Inside a leak-sensing cable, each lead conductor must be joined to a sensing electrode. Both are tinned stranded copper, 0.48 mm across, and lie side by side with 5 mm of bare length available. The finished joint has to slip inside an insulating sleeve with a 1.6 mm bore and hold a 13 N pull. It carries at most 1 mA, is sealed from coolant and sees 0 to 85 °C. Each cable has two such joints, so 200,000 a year.

A crimp makes this joint in one press stroke and needs no flux near the wicking yarn. The band is C260 brass, 0.2 mm thick, stamped as an open U on a carrier and tinned to match the copper.

Closed, it is 3 mm long, 1.2 mm wide and 0.8 mm high. That leaves 1 mm of bare copper at each end, and its rounded section fits a circle of about 1.25 mm, so the 1.6 mm sleeve slides over it.

The wings roll inward. Each curl is half the band's width, so the two meet in the middle and prop each other. Their edges then dive 0.07 mm into the strands, one on each wire. Both wires run through the full 3 mm, so both are gripped along the whole band. The 13 N hold is to be proved by pull tests.

The model, in CadQuery:

```python
"""Splice band."""

import cadquery as cq

FOOT_R, DIVE = 0.2, 0.07  # B-crimps: the wings roll over, prop each other, dive into the strands and take a fifth off their section
BAND_L, BAND_T, BAND_W, BAND_H = 3.0, 0.2, 1.2, 0.8

# The folds of a closed crimp wing.
curl = BAND_W / 4 - BAND_T
flat = BAND_W / 2 - BAND_T - FOOT_R
floor = -BAND_H / 2
foot_top = floor + BAND_T + FOOT_R
curl_z = BAND_H / 2 - BAND_T - curl
curl_y = BAND_W / 4
side = BAND_W / 2
inside = side - BAND_T

result = (
    cq.Workplane("YZ")
    # outside of the band, with the wings meeting in the middle
    .moveTo(-flat, floor)
    .lineTo(flat, floor)
    .tangentArcPoint((side, foot_top), relative=False)
    .lineTo(side, curl_z)
    .threePointArc((curl_y, BAND_H / 2), (0, curl_z))
    .threePointArc((-curl_y, BAND_H / 2), (-side, curl_z))
    .lineTo(-side, foot_top)
    .tangentArcPoint((-flat, floor), relative=False)
    .close()
    # room for the strands, with the wing tips diving into it
    .moveTo(-flat, floor + BAND_T)
    .lineTo(flat, floor + BAND_T)
    .tangentArcPoint((inside, foot_top), relative=False)
    .lineTo(inside, curl_z)
    .threePointArc((curl_y, curl_z + curl), (BAND_T, curl_z))
    .lineTo(BAND_T, curl_z - DIVE)
    .lineTo(-BAND_T, curl_z - DIVE)
    .lineTo(-BAND_T, curl_z)
    .threePointArc((-curl_y, curl_z + curl), (-inside, curl_z))
    .lineTo(-inside, foot_top)
    .tangentArcPoint((-flat, floor + BAND_T), relative=False)
    .close()
    .extrude(BAND_L / 2, both=True)
)
```
